The upper part of a robot tower's rear needs a removable cover that also carries a fan and lets its air out. Heights are over the floor. The frame behind it is 391 mm wide with 7 mm corner radii, and has a window 250 mm wide from 724 to 832 mm. The cover below ends at 690 mm, and a console starts at 872 mm at the rear skin, its lower edge falling forward at 19 degrees. The side covers end 14.5 mm ahead of the rear skin. M4 nuts sit behind the frame's rear wall at 716 and 848 mm, 53 and 159 mm to each side of the middle; the upper outer two belong to the console's brackets. The fan is 80 mm square and 25 mm deep, weighs 80 g, has holes on a 71.5 mm square and is centred at 766 mm. Fingers and falling drops must stay out; the air inside is a few degrees over the room's. We expect to fit 150 a year.

I make a shallow tray of 1.5 mm DC01, 175 mm high, from 691 to 866 mm. Both side edges are bent forward by 14 mm, which stiffens the sheet and leaves a 0.5 mm seam to the side covers. It is 394.8 mm wide outside, so there is 0.4 mm of play at each side of the frame for bends and paint.

Three louvres, 57 x 12 mm, are punched in rows 20 mm apart in front of the fan. Their hoods stand out 6 mm and open downward, so drops run off and there is no straight way in for a finger. With the holes punched as well, one sheared blank needs only standard tools before bending and powder coating.

The fan hangs on four clinch studs set in 4 mm holes, so no screw heads show around the louvres. Eight 4.5 mm holes in two rows take the M4 screws that hold it to the frame, and the cover comes off with its fan. The upper row's outer two also hold the rear of the console, so they go back in while the cover is off.

The model, in CadQuery:

```python
"""Upper rear cover."""

import cadquery as cq

SIDES = (1, -1)  # left, right
CLEAR = {3: 3.4, 4: 4.5, 5: 5.5, 6: 6.6, 8: 9}  # ISO 273
HALF = 197
COVER_T, COVER_R, COVER_PLAY = 1.5, 6, 0.4  # sheet, inside radius at the rear corners, and room for bends and coats
SEAM_Y = -14
UPPER_LOW = 691
UPPER_TOP = 866
LOUVRE_L, LOUVRE_W, LOUVRE_H, LOUVRE_PITCH = 57, 12, 6, 20
UPPER_LOUVRES, LOUVRE_ROWS = [(0, 746)], 3  # the lowest of each group

FANS = [(x, z + LOUVRE_PITCH) for x, z in UPPER_LOUVRES]  # each blows out through a group of louvres
FAN_PITCH = 71.5
UPPER_X, UPPER_Z = (53, 159), (716, 848)
UPPER_SCREWS = [(s * x, z) for z in UPPER_Z for x in UPPER_X for s in SIDES]
FAN_STUDS = [(x + a * FAN_PITCH / 2, z + b * FAN_PITCH / 2) for x, z in FANS for a in SIDES for b in SIDES]


def block(half, back, low, top, r):
    """A block from the seam to y = back, its rear corners rounded to r."""
    return (
        cq.Workplane("XY", origin=(0, SEAM_Y, low))
        .box(2 * half, back - SEAM_Y, top - low, centered=(True, False, False))
        .edges("|Z and >Y")
        .fillet(r)
    )


def holes(points, d):
    """Cutters through the rear sheet at points (x, z)."""
    return cq.Workplane("XZ").pushPoints(points).circle(d / 2).extrude(COVER_T)


def louvred(low, top, groups):
    l, w, h = LOUVRE_L, LOUVRE_W, LOUVRE_H
    hood = (
        cq.Workplane("YZ")
        .polyline([(0, -w / 2), (0, w / 2), (h, -w / 2)])
        .close()
        .extrude(l, both=True)
        .intersect(
            cq.Workplane("XY")
            .polyline([(l / 2, 0), (l / 2 - h, h), (h - l / 2, h), (-l / 2, 0)])
            .close()
            .extrude(w, both=True)
        )
    )
    places = [(x, 0, z + k * LOUVRE_PITCH) for x, z in groups for k in range(LOUVRE_ROWS)]
    half = HALF + COVER_PLAY
    cover = block(half, 0, low, top, COVER_R + COVER_T).cut(block(half - COVER_T, -COVER_T, low, top, COVER_R))
    for place in places:
        cover = cover.union(hood.translate(place))
    for x, y, z in places:
        cover = cover.cut(hood.translate((x, y - COVER_T, z)))
    return cover


cover = (
    louvred(UPPER_LOW, UPPER_TOP, UPPER_LOUVRES)
    .cut(holes(UPPER_SCREWS, CLEAR[4]))
    .cut(holes(FAN_STUDS, 4))
)

result = cover
```
